Air for a robot's electronics comes in through a slot in an upright metal panel, and wind drives rain in with it. Design a guard for the back of the slot that lets the air pass and sends the water out again the way it came.

Datum: the slot's centre, on the panel's back face. The slot is 42 mm wide and 12 high with round ends. The face is painted, flat and bare of fittings for 25 mm above and below. To one side a nut begins 33 mm from the centre. Behind the panel there are 25 mm of room. No load but the airflow; nothing sharp may point at the cables. 800 a year.

Rain flies in nearly level, while air can turn a corner. So a leaf stands behind the slot and leans back 30° from the upright: drops strike it, run down and leave over the slot's lower edge, and the air rises over its top.

The leaf is 24 mm long and ends 11 mm above the slot's upper edge, with 12 mm between it and the panel there. At 60 mm wide it covers 9 mm beyond the slot at each end and stays clear of the nut.

Below the slot, 14 mm of the same sheet lies flat on the panel as a bonding face. The bend begins just over the slot's lower edge, so no pocket holds water along the straight part of that edge. From 18 mm off centre, though, the slot's round ends leave the panel standing before the leaf's foot: a level gutter 12 mm long at each end, open into the robot. Left empty, it would let slanting rain run in. So when the baffle is bonded, each gutter is filled with sealant, 6 mm high at the leaf's end and falling to nothing toward the slot. This slope of 27° leads the water back out.

It is 2.28 mm aluminium 5052, laser cut with one bend, tumbled to take the edges off and left bare, since adhesive holds better on metal than on paint. For the same reason the panel's designer is asked to have its back masked under the bonding face when it is painted: 60 mm wide, from the slot's lower edge to 14 mm below it. The sealant bears no load and may lie on the paint.

The part in build123d (millimetres):

```python
"""Vent baffle. The origin lies on the panel's back face, 4 mm below the slot's centre; y points away from the panel, and z is up."""

import math
from build123d import *

SHEET, SHEET_R = 2.28, 2.5  # aluminium sheet and its inside bend radius
BAFFLE_W, BAFFLE_LAP, BAFFLE_L, BAFFLE_LEAN = 60, 16, 24, 30
X, Y, Z = Vector(1, 0, 0), Vector(0, 1, 0), Vector(0, 0, 1)


def polar(r, degrees):
    return r * math.cos(math.radians(degrees)), r * math.sin(math.radians(degrees))


def outline(*corners):
    """A closed sketch through corners (u, v) or (u, v, radius)."""
    turn = sum(a[0] * b[1] - a[1] * b[0] for a, b in zip(corners, corners[1:] + corners[:1]))
    with BuildSketch(mode=Mode.PRIVATE) as sketch:
        Polygon(*[c[:2] for c in corners][::1 if turn > 0 else -1], align=None)
        for u, v, r in (c for c in corners if len(c) > 2):
            fillet(sketch.vertices().sort_by_distance((u, v, 0))[0], r)
    return sketch.sketch


def folded(points, t=SHEET, r=SHEET_R):
    """The section of bent sheet: the points run along one face, the metal lies to their left, and bends have the inside radius r."""
    p = [Vector(*q) for q in points]
    left = [Z.cross((b - a).normalized()) for a, b in zip(p, p[1:])]
    near, far = [], []
    for k, q in enumerate(p):
        a, b = left[max(k - 1, 0)], left[min(k, len(left) - 1)]
        across = q + (a + b) * (t / (1 + a.dot(b)))
        radii = ((), ()) if k in (0, len(left)) else ((r + t,), (r,)) if a.cross(b).Z > 0 else ((r,), (r + t,))
        near.append((q.X, q.Y, *radii[0]))
        far.append((across.X, across.Y, *radii[1]))
    return outline(*near, *far[::-1])


def prism(sketch, axis, start, end, mode=Mode.ADD):
    """Extrudes a sketch from start to end: drawn in (y, z) along X, in (x, z) along Y, in (x, y) along Z."""
    plane = Plane.YZ if axis == X else Plane.XZ if axis == Y else Plane.XY
    extrude(Pos(axis * start) * (plane * sketch), amount=end - start, dir=axis, mode=mode)


# Once this is bonded, sealant fills the gutter between leaf and panel at each end, and slopes down to the slot
with BuildPart() as baffle:
    prism(folded([polar(BAFFLE_L, 90 - BAFFLE_LEAN), (0, 0), (0, -BAFFLE_LAP)]), X, -BAFFLE_W / 2, BAFFLE_W / 2)

result = baffle.part
```
